We need a carrier for three electrical units in a side bay of a mobile robot, 200 a year. A technician must be able to take it off with its units from the side.

It hangs on a steel rail with a flat outer face 25 mm high, which has two M5 threads at mid-height, 136 mm apart. Take the point midway between them as datum. There is room 80 mm to either side, 12.5 mm up and 138 mm down, and 70 mm outward.

Units: one motor driver, 100 wide × 76 high × 34 deep, with M4 ear holes 110 mm apart; and two contactors, 28 × 44 × 40 deep, with ear holes 38 mm apart. All ears are 3 mm thick, run the full height of their case and reach 5 mm past their holes, which are at mid-height; plugs add 12 mm to the depth. The driver gets warm and has no fan. Weight is under 1 kg, with the shaking of a wheeled machine. Nothing may stick out behind, where the rail and battery are.

The carrier also has to cool the driver, so it is one flat aluminium plate that spreads the heat. With no folds it is simply laser cut and tapped, then tumbled to take off the sharp edges.

It measures 154 × 134 mm. The driver sits at the top, 28.5 mm below the datum, between the two rail screws, so their heads stay free for a key. The contactors stand side by side below it, 98.5 mm down and 30 mm to either side.

The thickness comes from the threads. At 5 mm, M4 gets seven turns directly in the plate, so no nuts are needed behind it. An 8 mm screw through a 3 mm ear ends flush with the back. The two 5.5 mm holes on the rail's line are all that hold the tray, so it comes off with two screws.

CAD program (OpenSCAD, mm):

```openscad
/*
Driver tray. Carries the motor driver and the contactors, and spreads their heat.

x runs along the rail and y up; the brief's datum lies at x = 165, y = 173.5. The units sit on the face z = 0, and the face z = 5 lies against the rail.
*/

$fn = 96;

RAIL_Z = 161;
TUBE = 25;
RAIL_TOP = RAIL_Z + TUBE;
BATTERY_X = 165;
BAY_T = 5;
RAIL_MID = RAIL_Z + TUBE / 2;
REAR_BAY_SCREWS = [BATTERY_X - 68, BATTERY_X + 68];
SERVO_DRIVER = [100, 76, 34];
CONTACTOR = [28, 44, 40];
IN_REAR_BAY = [
    [SERVO_DRIVER, BATTERY_X, 145],
    [CONTACTOR, BATTERY_X - 30, 75],
    [CONTACTOR, BATTERY_X + 30, 75]
];  // x and y of each unit's middle
EAR = 5;
CLEAR_5 = 5.5;

bottom = 52;
taps = [
    for (unit = IN_REAR_BAY, s = [-1, 1])
        [unit[1] + s * (unit[0][0] / 2 + EAR), unit[2]]
];

// A rectangle between these sides, with its corners rounded.
module plate(x0, x1, y0, y1, r) {
    offset(r) offset(delta = -r)
        translate([x0, y0]) square([x1 - x0, y1 - y0]);
}

module holes(d, points) {
    for (p = points) translate(p) circle(d = d);
}

linear_extrude(BAY_T)
    difference() {
        plate(REAR_BAY_SCREWS[0] - 9, REAR_BAY_SCREWS[1] + 9, bottom, RAIL_TOP, r = 5);
        holes(CLEAR_5, [for (x = REAR_BAY_SCREWS) [x, RAIL_MID]]);
        holes(4, taps);
    }
```
